The standing end of a cable chain needs an anchor on the rear wall of a linear stage's base.

Take x from the chain's first pin, z from the machine table.
- Base wall: flat, upright, 35 mm high, with M4 threads 9 mm deep at x = 35 and 52, z = 13.
- Chain foot: a bracket held by two M3 screws at x = 18, z = 18 and 46. Foot, cable clamps and screw heads stack up 19.5 mm outward from the anchor.
- A box on the carriage sweeps past, 31 mm from the wall. The chain itself must stay at least 3 mm off the wall.
- The cables leave toward +x at heights from 21 to 36 mm, into a tube that starts at x = 75.

The chain jerks with about 17 N along x. 400 a year.

One of the chain foot's screws sits at z = 46, above the 35 mm wall, so the foot cannot bolt to the base directly. A flat plate reaches up past the wall and carries both threads.

A piece of 6063 flat bar, sawn, drilled and tapped, is all this needs. It measures 50 × 48 mm and stops 14 mm short of the tube.

The thickness is 4 mm. That gives the M3 screws a thread to hold in and keeps the chain 4 mm off the wall. The whole stack then reaches 23.5 mm, and the sweeping box passes 7.5 mm away.

The two M4 screws go beside the chain foot, not under it, so the plate can be fixed first. At z = 13 their button heads stay below the cables. The 17 N pull is small for two M4 screws.

The part in CadQuery (millimetres):

```python
"""Fixed bracket. A flat bar on the base's rear side that holds the chain's foot"""

import cadquery as cq

CLEAR = {2.5: 2.9, 3: 3.4, 4: 4.5, 5: 5.5, 6: 6.6}
LINK_WIDTH = 48
CHAIN_Z = 32
END_SCREW_X = 18
END_SCREW_Z = 14
FOOT_PLATE = 4
FOOT_ENDS = (11, 61)
FOOT_SCREWS = (35, 52)
REAR_SCREW_Z = 13


def both(*values):
    return sorted({way * v for v in values for way in (-1, 1)})


def foot_holes():
    """Points (x, z) of the holes for the base's screws and for the chain's foot."""
    return ([(x, REAR_SCREW_Z) for x in FOOT_SCREWS],
            [(END_SCREW_X, CHAIN_Z + z) for z in both(END_SCREW_Z)])


bracket = (
    cq.Workplane("XY", origin=(FOOT_ENDS[0], 0, CHAIN_Z))
    .box(FOOT_ENDS[1] - FOOT_ENDS[0], FOOT_PLATE, LINK_WIDTH, centered=(False, False, True))
)
for holes, d in zip(foot_holes(), (CLEAR[4], 3)):
    bracket = bracket.cut(
        cq.Workplane("XZ").pushPoints(holes).circle(d / 2).extrude(-FOOT_PLATE)
    )

result = bracket
```
